- Closes the rear of a guitar body and rests against the player.
- Datum: tail end and middle line. The body is 480 mm long and 396 mm wide at most, 108 mm deep at the tail and 86 mm at the neck.
- Glued on sides 2.5 mm thick with linings inside them, and on a block at each end.
- A 1.5 mm edging with its glue runs round the outside.
- Four braces 7 mm wide, 84 mm apart, run square across it with straight glue faces.
- No string pulls on it directly; the player's body presses on it.
- Heated rooms, 35 to 65% humidity. It is held all round its edge and must not crack.
- The shop curves sheet wood in one direction only.
- 20,000 a year.

A plate held all round its edge in dry air should not shrink, so this is three-ply mahogany. The braces leave clear bays of about 77 mm, and over that span 2.5 mm is thick enough for a player leaning on it.

One curve is all the shop can form. The braces are straight across, so I curve the plate along its length, to a 6 m radius. That raises its middle 4.8 mm above a straight line from end to end. It stiffens the back lengthwise, where no long brace does.

The sheet is laser-cut 3 mm oversize, pressed to the curve and glued on. A router then trims it on the closed body, 1.55 mm inside the outline, so the edging meets a true edge whatever the small errors in gluing. There are no holes. The outside is lacquered.

The model, in FreeCAD:

```python
"""Back."""

from math import sqrt
import FreeCAD as App
import Part
from FreeCAD import Vector

GLUE = 0.05
BODY_L, DEPTH_TAIL, DEPTH_NECK = 480, 108, 86
RIM = [(0, 0), (75, 0), (175, 21), (211, 146), (132, 283), (148, 392), (137, 467), (70, BODY_L), (0, BODY_L)]  # corners of the half outline
RIM_R = [350, 90, 165, 130, 220, 54, 250]  # radius at each corner, from the tail
BACK_T, BACK_R = 2.5, 6000  # arched along its length only
BINDING_T = 1.5
BINDING_H = 5.5
REBATE = BINDING_T + GLUE
CHORD = Vector(0, BODY_L, DEPTH_TAIL - DEPTH_NECK)
BACK_AXIS = (
    Vector(0, 0, -DEPTH_TAIL)
    + CHORD * 0.5
    + Vector(1, 0, 0).cross(Vector(CHORD).normalize()) * sqrt(BACK_R**2 - CHORD.Length**2 / 4)
)


def back_z(y, up=0):
    """Height at y of the arch that lies so far up from the back's outer face."""
    return BACK_AXIS.z - sqrt((BACK_R - up) ** 2 - (y - BACK_AXIS.y) ** 2)


def outline():
    corners = [Vector(x, y, 0) for x, y in RIM[1:-1]]
    corners += [Vector(-p.x, p.y, 0) for p in reversed(corners)]
    radii = RIM_R + RIM_R[::-1]
    arcs = []
    for i, radius in enumerate(radii):
        corner = corners[i]
        back = (corners[i - 1] - corner).normalize()
        ahead = (corners[(i + 1) % len(corners)] - corner).normalize()
        # sine and cosine of half the angle between the two sides
        sin_half = sqrt((1 - back.dot(ahead)) / 2)
        cos_half = sqrt((1 + back.dot(ahead)) / 2)
        start = corner + back * (radius * cos_half / sin_half)
        middle = corner + (back + ahead).normalize() * (radius / sin_half - radius)
        end = corner + ahead * (radius * cos_half / sin_half)
        arcs.append(Part.Arc(start, middle, end))
    edges = []
    for i, arc in enumerate(arcs):
        edges.append(Part.LineSegment(arcs[i - 1].EndPoint, arc.StartPoint).toShape())
        edges.append(arc.toShape())
    return Part.Face(Part.Wire(edges))


outer = [Vector(-BODY_L / 2, y, back_z(y)) for y in (-10, BODY_L / 2, BODY_L + 10)]
inner = [Vector(-BODY_L / 2, y, back_z(y, BACK_T)) for y in (BODY_L + 10, BODY_L / 2, -10)]
profile = Part.Wire([
    Part.Arc(*outer).toShape(),
    Part.LineSegment(outer[2], inner[0]).toShape(),
    Part.Arc(*inner).toShape(),
    Part.LineSegment(inner[2], outer[0]).toShape(),
])
arched = Part.Face(profile).extrude(Vector(BODY_L, 0, 0))

blank = outline().makeOffset2D(-REBATE).extrude(Vector(0, 0, -(DEPTH_TAIL + BINDING_H)))
result = blank.common(arched).removeSplitter()
Part.show(result)
```
